When a pool cleaner is put in the water, air is trapped under its dome and has to escape slowly as it sinks. The owner also wants a larger vent that opens by hand. Design the stopper for that vent. It must not get lost.

Sizes in mm from the vent's centre, on the dome's flat top; x points toward the middle of the cleaner.

- Vent: a 10 mm hole in a 2.5 wall.
- Anchor: a 4 mm hole in a 2.5 wall, at x 24 and 15.5 to the left as one looks along x, in a hollow 12 below the top.
- A switch head turns above the anchor. Its underside is 8 above the top, and it reaches to x 15.
- The flat top ends 13 from the vent's centre on the outer side.
- Grip for wet fingers; sun and chlorinated water.
- 50,000 a year.

A soft TPE moulding can be stopper, strap and anchor in one, so there is nothing to assemble but two pushes.

The stem fills the 10 mm hole and has a 10.8 mm barb just behind the wall. It is hollow, so the barb can fold inward on the way through. A 2 mm hole through the top lets the trapped air bleed out as the cleaner sinks; pulling the plug opens the full vent.

The head is 24 mm across and 9 mm high, enough to pinch, and stays inside both the edge of the flat top and the switch's reach. It is hollowed underneath, which keeps the walls even.

The strap is 5 mm wide and 1.4 mm thick. It arches to about 6 mm above the top and passes under the switch head, then drops into the hollow. There it ends in a 4 mm stud with a 5.2 mm barb. In the mould the barbs strip off without slides.

The part in build123d (millimetres):

```python
"""Vent plug. The origin is the vent's centre on the dome's flat top, z up; x points away from the middle of the cleaner, so the anchor is at x -24, y -15.5."""

import math
from build123d import *

WALL = 2.5
DRAFT = 1
FINE = 0.5  # draft of ribs, bores and deep walls
PLINTH_TOP = 230
STUD_D = 4
SCOOP_Z = 218
PLUG_X, PLUG_R, PLUG_H, VENT_D = 56, 12, 9, 10
STRAP = [(1, 0.5), (-2.5, 4), (-9, 5), (-16, 2.8), (-23.5, -3)]  # its middle line from the plug's foot
STRAP_Y, STRAP_W, ANCHOR_X = -15.5, 5, 32


def lean(height, draft=DRAFT):
    return height * math.tan(math.radians(draft))


def post(at, d, z0, z1, draft=FINE):
    """A boss or core pin, d across at z0, that thins toward z1."""
    plane, high = Plane((*at, z0), x_dir=(1, 0, 0), z_dir=(0, 0, z1 - z0)), abs(z1 - z0)
    return Solid.make_cone(d / 2, d / 2 - lean(high, draft), high, plane) if draft else Solid.make_cylinder(d / 2, high, plane)


def block(x0, x1, y0, y1, z0, z1, r=0, draft=FINE):
    """A wall, rib or pocket of that size at z0, with corner radius r, that thins toward z1."""
    if draft < 0:
        more = lean(abs(z1 - z0), -draft)
        return block(min(x0, x1) - more, max(x0, x1) + more, min(y0, y1) - more, max(y0, y1) + more, z1, z0, r and r + more, -draft)
    with BuildPart() as part:
        with BuildSketch(Plane(((x0 + x1) / 2, (y0 + y1) / 2, z0), x_dir=(1, 0, 0), z_dir=(0, 0, z1 - z0))):
            RectangleRounded(abs(x1 - x0), abs(y1 - y0), r) if r else Rectangle(abs(x1 - x0), abs(y1 - y0))
        extrude(amount=abs(z1 - z0), taper=draft)
    return part.part.solid()


def turned(*outline):
    """A ring or pin from its (radius, z) outline."""
    with BuildPart() as part:
        with BuildSketch(Plane.XZ):
            with BuildLine():
                Polyline(*outline, close=True)
            make_face()
        revolve(axis=Axis.Z)
    return part.part.solid()


def stud(at, z, way):
    """A soft stud that is pulled through a wall."""
    r = STUD_D / 2
    return Pos(*at, z) * turned(*[(a, way * b) for a, b in ((0, -0.5), (r, -0.5), (r, WALL), (r + 0.6, WALL), (r + 0.6, WALL + 0.4), (r - 0.8, WALL + 3), (0, WALL + 3))])


anchor, foot = (ANCHOR_X - PLUG_X, STRAP_Y), SCOOP_Z - PLINTH_TOP
with BuildPart() as plug:
    add(turned((0, 0), (PLUG_R, 0), (PLUG_R, 1.3), (PLUG_R - 1.2, PLUG_H), (0, PLUG_H)))
    fillet(plug.edges().sort_by(Axis.Z)[-1], 5)
    add(turned((0, -1), (PLUG_R - 2.4, -1), (PLUG_R - 3.2, PLUG_H - 4), (PLUG_R - 5, PLUG_H - WALL), (0, PLUG_H - WALL)), mode=Mode.SUBTRACT)
    add(turned((0, PLUG_H - 1), (VENT_D / 2 + 0.2, PLUG_H - 1), (VENT_D / 2, 0), (VENT_D / 2, -WALL), (VENT_D / 2 + 0.4, -WALL - 0.1), (VENT_D / 2 - 0.8, -WALL - 2.5), (0, -WALL - 2.5)))
    add(post((0, 0), VENT_D - 3.6, -WALL - 3, PLUG_H - WALL, 2), mode=Mode.SUBTRACT)
    add(post((0, 0), 2, PLUG_H + 1, 0, 0), mode=Mode.SUBTRACT)  # bleeds the air as the cleaner sinks
    add(block(-1.5, 4, STRAP_Y - STRAP_W / 2 - 0.3, 1.5 - PLUG_R, 0, 1.5, draft=3))
    with BuildSketch(Plane.XZ.offset(-STRAP_Y)):
        with BuildLine():
            middle = Spline(*STRAP, mode=Mode.PRIVATE)
            sides = [[middle @ (k / 8) + (middle % (k / 8)).rotate(Axis.Z, turn) * 0.7 for k in range(9)] for turn in (90, -90)]
            top, under = Spline(*sides[0]), Spline(*sides[1])
            Line(top @ 0, under @ 0)
            Line(top @ 1, under @ 1)
        make_face()
    extrude(amount=STRAP_W / 2, both=True)
    add(post(anchor, 6, STRAP[-1][1] + 1, foot, 2))
    add(stud(anchor, foot, -1))

result = plug.part
```
